On a 2,000 kg pallet truck, this wall closes the fork side of the battery box and ties both forks to it. Heights are from the floor, widths from the centre line.

- Forks: channels 160 mm wide, open below, tops at 85, outer corners R15, centred at ±260. They pass through the wall and end flush with its inner face.
- Box sides: inner faces at ±392, from 30 up to the lid at 800. The box floor meets the wall at 170 to 178.
- Each fork pulls away with up to 43 kN. Two lugs behind the wall, 40 to 56 mm either side of the fork's centre, hold it; they meet the wall up to 170.
- Two 10 mm plates line each fork's sides, 64 to 74 mm either side of its centre. They pass the wall inside the fork, then rise behind it to 170, welded to the wall and the box floor.
- A 4 mm lead arrives from a 13 mm square bore at ±172, height 53.
- An M12 × 1 sensor looks out at the centre, height 125.
- Dry indoor use; 200 a year.

The wall has to pass both forks, carry their pull across to the lugs and close the box. A flat plate does all three, so it is laser-cut from 10 mm S235 and welded in.

It is 784 mm wide, to fit between the sides, and runs from 30 to 800 mm. The fork openings are 0.3 mm wider than the fork on each side and follow its R15 corners, which leaves a narrow gap to weld at the sides; at the top, the fork touches the wall.

Each lug takes half of the 43 kN from the lining plate beside it, 21 mm away from middle to middle. Even if all of that crossed the 85 mm of wall between fork top and box floor, it would make only 21,500/(85 × 10) = 25 MPa in shear. The wall also bends between the two, which hold it square: 21,500 × 21/2 = 226,000 N mm on 85 × 10²/6 = 1,417 mm³ makes 159 MPa, under the 235 MPa at which S235 yields.

The 9 mm lead holes sit at ±170, not ±172. That leaves about 5 mm of steel beside the fork opening while the hole still lies within the conduit's bore. The sensor screws into an M12 × 1 thread on the centre line.

The model, in build123d:

```python
"""Box back, lying flat: x is the width from the centre line, y the height from the floor, z the thickness from the fork side inward."""

import math
from build123d import *

WALL = 6
PLATE = 8
SLAB = 10
SENSOR_D = 12
FORK_Y = 260
FORK_W = 160
FORK_TOP = 85
FORK_LOW = 30
FORK_R = 9
CONDUIT = 16
CONDUIT_Z = 53
HALF_W = 400
BOX_TOP = 800
PALLET_SENSOR_Z = 125
LOW = (Align.CENTER, Align.CENTER, Align.MIN)
SIDES = (-1, 1)  # near, far
CUT = Mode.SUBTRACT


def rounded_path(corners, closed):
    """Lines through the corners (point, radius), joined by arcs."""
    runs = []
    for k, (here, r) in enumerate(corners):
        if not r:
            runs.append((here, None, here))
            continue
        back, on = (corners[k - 1][0] - here).normalized(), (corners[(k + 1) % len(corners)][0] - here).normalized()
        half = math.radians(back.get_angle(on)) / 2
        runs.append((here + back * (r / math.tan(half)), here + (back + on).normalized() * (r / math.sin(half) - r), here + on * (r / math.tan(half))))
    return joined(runs, closed)


def joined(runs, closed):
    edges = []
    for k, (start, middle, end) in enumerate(runs):
        if middle is not None:
            edges.append(Edge.make_three_point_arc(start, middle, end))
        following = runs[(k + 1) % len(runs)][0]
        if (closed or k < len(runs) - 1) and (following - end).length > 1e-6:
            edges.append(Edge.make_line(end, following))
    return Wire(edges)


def outline(*corners):
    """A face through corners (x, y) or (x, y, radius)."""
    face = Face(rounded_path([(Vector(c[0], c[1]), c[2] if len(c) > 2 else 0) for c in corners], True))
    return face if face.normal_at().Z > 0 else -face


def rect(x0, x1, y0, y1, r=0):
    return outline((x0, y0, r), (x1, y0, r), (x1, y1, r), (x0, y1, r))


def across(*spots, axis=1):
    """Each spot and its mirror image."""
    return [tuple(s * c if k == axis else c for k, c in enumerate(p)) for p in spots for s in SIDES]


def drill(d, spots, depth=60, on=Plane.XY, mode=CUT):
    """Holes (or, added, round bosses) from a plane, along its normal."""
    with Locations(*[on.location * Pos(*p) for p in spots]):
        Cylinder(d / 2, depth, align=LOW, mode=mode)


with BuildPart() as plate:
    extrude(rect(PLATE - HALF_W, HALF_W - PLATE, FORK_LOW, BOX_TOP), SLAB)
    for s in SIDES:
        extrude(rect(s * FORK_Y - FORK_W / 2 - 0.3, s * FORK_Y + FORK_W / 2 + 0.3, 0, FORK_TOP, FORK_R + WALL), SLAB, mode=CUT)
    drill(9, across((FORK_Y - (FORK_W + CONDUIT) / 2 - 2, CONDUIT_Z), axis=0))
    drill(SENSOR_D, [(0, PALLET_SENSOR_Z)])

result = plate.part
```
